Keeps a lantern door shut, and lets one finger open it with 2 to 12 N. Take the front corner of the right-hand post as zero. The post's front face runs 11 mm to the left and its side face runs back. On the side face is an upright rib, 0.5 mm high, with 45 degree flanks; its crest is 1.2 mm wide, centred 3.4 mm back, and 12 mm long. The door's steel stile, 0.8 mm thick and flush with the post, lies 13 to 23 mm to the left, and swings forward about an axis 108 mm from the corner. Nothing else stops the door from swinging inward. Up to 10 mm may stand out beyond the post's side. Outdoor use, thousands of openings, 50,000 a year.

One bent strip can be spring, catch, finger pull and door stop. Its flat is spot welded to the stile over 9 mm, crosses the gap and lands on the post's face, which stops the door. It then loops round the corner, standing 6.7 mm out and 8.4 mm deep for a fingertip.

The end turns in to a rounded nose of 2 mm radius. It sits 6 mm back, behind the rib, and is formed 0.3 mm further in than the post's side so that it presses on it. To open, it climbs 0.5 mm more. I estimate a pull of about 6 N, to be tested.

The strip is hard 301 stainless, 0.4 x 18 mm, wrapped on a multi-slide. The estimated stress stays under 400 MPa, which this strip bears and mild steel would not. It is tumbled, and powder coated after welding.

The part in FreeCAD (millimetres):

```python
"""Latch. The flat comes from -x and loops about the origin; its end turns in to the nose."""

import math

import FreeCAD as App
import Part
from FreeCAD import Vector

WIDTH = 120  # over the posts
POST_LEG = 11
GAP = 2
DOOR_WIDTH = WIDTH - 2 * (POST_LEG + GAP)
LATCH_THICK = 0.4  # hard-rolled strip that can be spot welded
LATCH_WIDTH = 18
LATCH_LAP = 9  # on the stile
LATCH_R = 4.2  # outside of the loop; it carries the nose over the rib before the door lands
LATCH_OUT = 6.7  # the loop stands so far beyond the post
NOSE_R = 2  # the loop's end turns in to a nose
NOSE_TURN = 150
NOSE_TAIL = 0.8
LATCH_BITE = 0.3  # drawn free: the side of the post presses the nose aside by this much; the coats make up for the hinges' play
LATCH_X = WIDTH / 2 + LATCH_OUT - LATCH_R
LATCH_FLAT = LATCH_X - DOOR_WIDTH / 2 + LATCH_LAP
LATCH_BACK = LATCH_OUT - LATCH_R - NOSE_R + LATCH_BITE  # straight between loop and nose


def nose(radius, turn, tail=0):
    """Point on the nose after a turn in degrees, then straight on by the tail."""
    a = math.radians(90 + turn)
    return Vector(
        -LATCH_BACK + radius * math.cos(a) - tail * math.sin(a),
        LATCH_R - NOSE_R + radius * math.sin(a) + tail * math.cos(a),
        0,
    )


loop_in = LATCH_R - LATCH_THICK
nose_in = NOSE_R - LATCH_THICK

outline = [
    # outside of the strip
    Part.LineSegment(Vector(-LATCH_FLAT, -LATCH_R, 0), Vector(0, -LATCH_R, 0)),
    Part.Arc(Vector(0, -LATCH_R, 0), Vector(LATCH_R, 0, 0), Vector(0, LATCH_R, 0)),
    Part.LineSegment(Vector(0, LATCH_R, 0), Vector(-LATCH_BACK, LATCH_R, 0)),
    Part.Arc(Vector(-LATCH_BACK, LATCH_R, 0), nose(NOSE_R, NOSE_TURN / 2), nose(NOSE_R, NOSE_TURN)),
    Part.LineSegment(nose(NOSE_R, NOSE_TURN), nose(NOSE_R, NOSE_TURN, NOSE_TAIL)),
    # and back along the inside
    Part.LineSegment(nose(NOSE_R, NOSE_TURN, NOSE_TAIL), nose(nose_in, NOSE_TURN, NOSE_TAIL)),
    Part.LineSegment(nose(nose_in, NOSE_TURN, NOSE_TAIL), nose(nose_in, NOSE_TURN)),
    Part.Arc(nose(nose_in, NOSE_TURN), nose(nose_in, NOSE_TURN / 2), Vector(-LATCH_BACK, loop_in, 0)),
    Part.LineSegment(Vector(-LATCH_BACK, loop_in, 0), Vector(0, loop_in, 0)),
    Part.Arc(Vector(0, loop_in, 0), Vector(loop_in, 0, 0), Vector(0, -loop_in, 0)),
    Part.LineSegment(Vector(0, -loop_in, 0), Vector(-LATCH_FLAT, -loop_in, 0)),
    Part.LineSegment(Vector(-LATCH_FLAT, -loop_in, 0), Vector(-LATCH_FLAT, -LATCH_R, 0)),
]

profile = Part.Face(Part.Wire([curve.toShape() for curve in outline]))
profile.translate(Vector(0, 0, -LATCH_WIDTH / 2))
result = profile.extrude(Vector(0, 0, LATCH_WIDTH))
Part.show(result)
```
